- A fitter turns this part to set the backlash of a worm drive in a camera pan unit. Afterwards separate screws lock the drive.
- Datum: the underside of a fixed deck, 6 mm thick, with a reamed 4.98 mm hole for this part.
- The worm's carrier lies against the deck from below. It has a slot 8.05 mm wide and 3 mm deep, then a 6.2 mm hole through its last 1.5 mm.
- The carrier swings on a pivot 88 mm from this part. The gear mesh lies 46 mm from the pivot and needs at least 0.25 mm of movement each way.
- Load while setting: up to 48 N sideways.
- Access is from below only, and the part must not fall out.
- Number: 60 a year.

The mesh moves 46/88 of what the carrier moves here, so 0.25 mm asks for at least 0.48 mm of throw. I take 0.6 mm, which gives 0.31 mm. Near the middle, one degree of turn shifts the mesh by about 0.005 mm, fine enough for setting by hand.

A 4.95 mm journal, 5 mm long, turns in the deck with 0.03 mm of play. The cam is 8 mm across and 2.9 mm thick, just under the slot's depth, so the carrier still seats on the deck. It is wider than the 6.2 mm hole and stays captive.

A hexagon of 4 mm across flats sits on the journal's axis and stands 3.4 mm out below, for a nut driver. It clears the hole by 0.19 mm at full throw.

C360 brass cuts easily and slides well on aluminium. The journal is turned, then held while hexagon and cam are milled.

CAD program (build123d, mm):

```python
"""Mesh eccentric. Captive between the deck, at z = 0, and the carrier. A nut driver turns it, and the carrier's screws hold the setting."""

from build123d import *

EDGE = 0.3
SLIP = 0.05
PIVOT_D = 5
SEAT_DEEP = 3
CAM_D, CAM_T, THROW, JOURNAL_D, JOURNAL_L = 8, SEAT_DEEP - 0.1, 0.6, PIVOT_D - SLIP, 5
HEX_FLATS = 4
HEX_L = 5
DOWN = (Align.CENTER, Align.CENTER, Align.MAX)


def section(*points):
    """A half section in radius and height, to revolve about z."""
    with BuildSketch(Plane.XZ) as half:
        Polygon(*points, align=None)
    return half.sketch


JOURNAL = ((JOURNAL_D / 2 - EDGE, JOURNAL_L), (JOURNAL_D / 2, JOURNAL_L - EDGE), (JOURNAL_D / 2, 0))

with BuildPart() as eccentric:
    revolve(section((0, 0), (0, JOURNAL_L), *JOURNAL), Axis.Z)
    with Locations((THROW, 0)):
        Cylinder(CAM_D / 2, CAM_T, align=DOWN)
    with BuildSketch(Plane.XY.offset(-CAM_T)):
        RegularPolygon(HEX_FLATS / 2, 6, major_radius=False)
    extrude(amount=-HEX_L)

result = eccentric.part
```
